Under the motor pod of a spraying drone hangs a nozzle on a rubber damper. We need the piece between pod and damper, 2,000 a year.

From the centre of the pod's seat, z down:

- The pod offers two M3 threads, 14 mm to either side, in bosses 6.6 mm across.
- The damper is 19 mm across. Its upper face lies at z = 33, on the centre line, and its M5 stud reaches 6 mm up.
- Damper, stalk and nozzle weigh about 0.1 kg, centred some 150 mm below the seat. The arm folds until they lie level, and landings double their weight: 2 N, or 0.3 N m.
- Both screws must be reachable from below with a straight key.
- Sun, wash water and crop chemicals.

At 0.3 N m the loads size nothing here; the interfaces and good moulding do. PA6-GF30 needs no coating, and a moulding joins flange, post and thread seat in one piece.

The post is 20 mm across and 33 long, to reach the damper and back it fully. Solid, it would sink and void, so it is cored from the top with a 15 mm bore, which leaves a 2.5 wall and a 2.5 floor. Outside and bore both taper by 0.6 degrees.

The pod's bosses hold the flange 5 mm off the pod, so wash water and crop chemicals get into the open bore. Without a drain, over 4 ml would stand there on the insert, and spill when the arm folds. So a 3 mm hole goes through one side of the wall. Centred 1.2 above the floor, it cuts 0.3 into it, and all runs out but a drop in the insert's mouth. It is drilled after moulding, against a stop, as the insert's boss stands only 1.6 behind the wall.

The M5 stud needs a metal thread. A boss about 11 mm across rises inside the floor round a 6.4 mm hole, 8 deep, for a heat-set insert.

The flange is 3 thick, about 24 x 38, and narrows toward its two 3.4 mm holes. At 14 from the centre, an M3 cap head clears the post by over 1 mm, so a straight key reaches it.

The model, in CadQuery:

```python
"""Nozzle mount. The origin is the centre of the pod's seat; z points up here, so the post runs down to z = -33."""

import math
import cadquery as cq

M3_CLEAR = 3.4
DRAFT = 0.6
INSERT_HOLES = {3: 4, 4: 5.6, 5: 6.4, 6: 8}
INSERT_L = 8
MOUNT_SCREW_Y = 14
MOUNT_D = 20
MOUNT_L = 33
MOUNT_FLANGE_T = 3
MOUNT_WALL = 2.5
DRAIN_D = 3
DRAIN_Z = MOUNT_WALL - MOUNT_L + 1.2  # cuts 0.3 into the floor, so that no water stands on it


def slope(height, angle=DRAFT):
    return height * math.tan(math.radians(angle))


def both_sides(half):
    return half + [(-x, y) for x, y in half[::-1] if x]


def cone(bottom, top, height, z):
    return cq.Workplane(obj=cq.Solid.makeCone(bottom, top, height, cq.Vector(0, 0, z)))


outer, bore = MOUNT_D / 2, MOUNT_D / 2 - MOUNT_WALL
points = both_sides([(4, -MOUNT_SCREW_Y - 5), (outer + 2, -4), (outer + 2, 4), (4, MOUNT_SCREW_Y + 5)])
outline = cq.Sketch().polygon(points + points[:1]).vertices().fillet(3)
flange = (
    cq.Workplane("XY")
    .placeSketch(outline)
    .extrude(MOUNT_FLANGE_T, taper=1)
    .rotate((0, 0, 0), (1, 0, 0), 180)
)
insert_hole = cq.Workplane("XY", origin=(0, 0, -MOUNT_L)).circle(INSERT_HOLES[5] / 2).extrude(INSERT_L)
# drilled after moulding; it ends short of the insert's boss
drain = cq.Workplane("YZ", origin=(6, 0, DRAIN_Z)).circle(DRAIN_D / 2).extrude(outer)

result = (
    flange
    .union(cone(outer - slope(MOUNT_L), outer, MOUNT_L, -MOUNT_L))
    .cut(cone(bore - slope(MOUNT_L), bore, MOUNT_L - MOUNT_WALL, MOUNT_WALL - MOUNT_L))
    .union(cone(5.6, 5.4, INSERT_L, -MOUNT_L))
    .cut(insert_hole)
    .copyWorkplane(cq.Workplane("XY"))
    .pushPoints([(0, -MOUNT_SCREW_Y), (0, MOUNT_SCREW_Y)])
    .hole(M3_CLEAR)
    .cut(drain)
)
```
